The middle gear of a 150:1 wheel drive, running in grease in a closed case. Datum: lower face of the output gear, z = 0.

- Turns on a fixed 4 mm steel pin. Case bosses stand at z = -0.2 and z = 13.3.
- Driven by a brass worm: two starts, right-hand, normal module 0.7, pitch diameter 5.6, lead angle 14.5°. Its axis is at z = 10.3 and 24.5 mm from the pin. Reduction here 30:1.
- Drives a 60-tooth acetal spur gear, module 0.9, profile shift -0.3, z = 0 to 7, on an axis 32.4 mm from the pin. Reduction here 5:1.
- Room: radius 23.2 about the pin.
- Peak torque 0.4 N m, at work about half, both directions, near 300 rpm.
- Quiet, and cheap at 100,000 a year.

The ratios fix 60 teeth for the worm wheel and 12 for the pinion. Making both in one piece saves a joint that would have to carry 0.4 N m. Acetal runs well on brass and steel in grease. On the acetal output gear it wears faster, and there it depends on the grease.

The pinion and a plain rim are moulded. Helical teeth wouldn't leave a plain two-part mould, so they are hobbed afterwards, and the 4.1 mm bore is drilled true.

Twelve teeth are few, so the pinion has a profile shift of +0.3. This thickens the roots and matches the output gear's -0.3, which keeps the centre distance. Tooth force is 0.4 / 0.0054 = 74 N. The pinion is 7.8 mm long, a little more than its mate.

With the load at a tooth's tip, 62 N bends it 1.9 mm above a root 1.4 mm thick and 7 mm wide: 6 x 62 x 1.9 / (7 x 1.4²) = 52 MPa, and acetal yields at about 65. But sharp corners at the pinion's roots would about double the stress there, to 104 MPa. So the roots have a radius of 0.3 mm; the gap between the teeth, 1 mm wide at its bottom, has room for it, and the output gear's tips clear it. Where the radius begins, 0.3 mm up, the tooth is 1.5 mm thick: 6 x 62 x 1.6 / (7 x 1.5²) = 38 MPa, which the radius raises about 1.4 times, to 53 MPa.

The worm wheel is 5 mm wide with a 2 mm web, which keeps the moulding even. Overall length is 13.1 mm, leaving 0.4 mm between the bosses.

CAD program (CadQuery, mm):

```python
"""Cluster gear. Pinion and right-hand helical worm wheel in one. As moulded, it has a plain rim and a small cored hole.
The brief's z = 0 lies at z = 29.7 here."""

import math
import cadquery as cq

MODULE, WORM_MODULE, PRESSURE_ANGLE, BACKLASH = 0.9, 0.7, 20, 0.1
PINION_TEETH = 12
WORM_WHEEL_TEETH = 60
WORM_STARTS = 2
SHIFT = 0.3
ROOT_R = 0.3  # between the pinion's flanks and its root circle
WORM_D = 5.6  # at the pitch line
LEAD_ANGLE = math.asin(WORM_STARTS * WORM_MODULE / WORM_D)
WORM_WHEEL_R = WORM_MODULE * WORM_WHEEL_TEETH / math.cos(LEAD_ANGLE) / 2
MOTOR_Z = 40
GEAR_Z = 29.7
GEAR_WEB = 2
WORM_WHEEL_W = 5
CLUSTER_TOP = 42.8
PIN_BOSS = 7.6
CLUSTER_BORE = 4.1


def pin(d, z0, z1):
    return cq.Workplane(origin=(0, 0, z0)).circle(d / 2).extrude(z1 - z0)


def turned(*points):
    """A section of (r, z) corners, revolved about an upright axis."""
    return cq.Workplane("XZ").polyline(points).close().revolve(360, (0, 0, 0), (0, 1, 0))


def polar(r, angle):
    return r * math.cos(math.radians(angle)), r * math.sin(math.radians(angle))


def gear_outline(workplane, teeth, module, shift=0.0, helix=0.0):
    """Involute teeth, square to the axis; the first stands on the workplane's +X."""
    pitch, pressure = module * teeth / math.cos(helix) / 2, math.atan(math.tan(math.radians(PRESSURE_ANGLE)) / math.cos(helix))
    base, tip, root = pitch * math.cos(pressure), pitch + module * (1 + shift), pitch - module * (1.25 - shift)
    involute = lambda r: math.tan(a := math.acos(min(base / r, 1))) - a
    thick = math.pi * pitch / teeth + 2 * shift * module * math.tan(pressure) - BACKLASH
    half = lambda r: math.degrees(thick / 2 / pitch + involute(pitch) - involute(r))
    start = max(base, root)
    radii = [start + (tip - start) * f for f in (0, 0.15, 0.4, 0.7, 1)]
    outline = workplane.moveTo(*polar(root, -half(start)))
    for turn in (360 / teeth * k for k in range(teeth)):
        rising = [polar(r, turn - half(r)) for r in radii]
        falling = [polar(r, turn + half(r)) for r in reversed(radii)]
        if root < base:
            outline = outline.lineTo(*rising[0])
        outline = (
            outline.spline(rising[1:], includeCurrent=True)
            .threePointArc(polar(tip, turn), falling[0])
            .spline(falling[1:], includeCurrent=True)
        )
        if root < base:
            outline = outline.lineTo(*polar(root, turn + half(start)))
        outline = outline.threePointArc(polar(root, turn + 180 / teeth), polar(root, turn + 360 / teeth - half(start)))
    return outline.close()


low, top, rim = MOTOR_Z - WORM_WHEEL_W / 2, MOTOR_Z + WORM_WHEEL_W / 2, WORM_WHEEL_R - 2.5
twist = math.degrees(WORM_WHEEL_W * math.tan(LEAD_ANGLE) / WORM_WHEEL_R)

wheel = gear_outline(
    cq.Workplane(origin=(0, 0, low)).transformed(rotate=(0, 0, -twist / 2)),
    WORM_WHEEL_TEETH,
    WORM_MODULE,
    helix=LEAD_ANGLE,
).twistExtrude(WORM_WHEEL_W, twist)

recess = (
    turned((PIN_BOSS / 2 + 0.3, low + GEAR_WEB), (rim - 0.1, low + GEAR_WEB), (rim, top), (PIN_BOSS / 2 + 0.2, top))
    .edges("<Z")
    .fillet(0.8)
)

pinion = (
    gear_outline(cq.Workplane(origin=(0, 0, GEAR_Z)), PINION_TEETH, MODULE, SHIFT)
    .extrude(low - GEAR_Z)
    .edges("|Z")
    .sort(lambda e: math.hypot(e.Center().x, e.Center().y))[: 2 * PINION_TEETH]  # the innermost corners
    .fillet(ROOT_R)
)

lead_in = turned((0, GEAR_Z), (CLUSTER_BORE / 2 + 0.4, GEAR_Z), (CLUSTER_BORE / 2 - 0.4, GEAR_Z + 0.8), (0, GEAR_Z + 0.8))

result = (
    wheel.cut(recess)
    .union(pin(PIN_BOSS, top, CLUSTER_TOP))
    .union(pinion)
    .cut(lead_in)
    .cut(pin(CLUSTER_BORE, GEAR_Z, CLUSTER_TOP))
)
```
